When a rehabilitation glove bends a finger at the knuckle, a small linkage bends the middle joint with it. This part is the rocker in the middle of that linkage, inside the finger's moving carriage.

With the finger straight, measured from the rocker's pivot (x toward the fingertip, y up):

- pivot: a steel pin, 3.46 mm thick, fixed in the carriage;
- one link pushes or pulls on a pin at (6.5, 8.3), with up to 15 N;
- another does so on a pin at (-16.5, -9.5), with up to 7 N;
- both of these pins are fixed in the rocker, and the links turn on them beside it.

It swings 94° on each stroke, through several half-hour sessions a day. Between the carriage's plate and the pivot pin's collar there is 3.3 mm of room. Grease is allowed; there is no place for regular maintenance. A year's need is 960.

The pivot turns on every stroke and has little room for a separate bush, so the part itself is the bearing. Phosphor bronze runs well on a steel pin in grease. With about 20 N on 3.46 x 3.04 mm, the pressure is 2 MPa.

It is cut by laser from 3.04 mm sheet, which leaves 0.26 mm of side play in the room given. The three holes are then drilled and reamed: 3.5 mm for the running pivot, 3.0 mm at both ends, where pins of 3.02 mm are pressed in.

The three points don't lie in a line, so two round-ended arms of 10.5 and 19 mm meet at the pivot with a slight crank. They are 6.2 mm wide. The weakest section is at the pivot hole: 15 N x 10.5 mm / 16 mm³ gives about 10 MPa, so wear counts here, not strength.

CAD program (build123d, mm):

```python
"""Lever."""

import math
from build123d import *

def polar(radius, angle):
    return Vector(radius * math.cos(math.radians(angle)), radius * math.sin(math.radians(angle)))


def heading(v):
    return math.degrees(math.atan2(v.Y, v.X))


CORNER_R = 2  # inside corner of the outline, where the arms meet
SEAT_HOLE = 3
JOURNAL_BORE = 3.5
LEVER_T = 3.04
LINK_R = 3.1
LEVER_TOP = polar(10.5, 52)
LEVER_FOOT = polar(19, 210)


def bar(a, b, r):
    """A round-ended bar from a to b."""
    with Locations((a + b) / 2):
        SlotCenterToCenter((b - a).length, 2 * r, rotation=heading(b - a))


def discs(points, d, mode=Mode.ADD):
    with Locations(*points):
        Circle(d / 2, mode=mode)


def sharp(sketch):
    """The corners of a sketch's outline that are not yet round."""
    outline = sketch.faces()[0].outer_wire()
    found = []
    for v in outline.vertices():
        a, b = (e.tangent_at(0 if (e @ 0 - Vector(v)).length < 1e-4 else 1) for e in outline.edges() if min((e @ k - Vector(v)).length for k in (0, 1)) < 1e-4)
        if abs(a.dot(b)) < 0.9999:
            found.append(v)
    return found


holes = [(LEVER_TOP, SEAT_HOLE), (Vector(), JOURNAL_BORE), (LEVER_FOOT, SEAT_HOLE)]
t = LEVER_T

with BuildPart() as link:
    with BuildSketch() as side:
        for (a, _), (b, _) in zip(holes, holes[1:]):
            bar(a, b, LINK_R)
        fillet(sharp(side), CORNER_R)
        for at, d in holes:
            discs([at], d, Mode.SUBTRACT)
    extrude(amount=t)

result = link.part
```
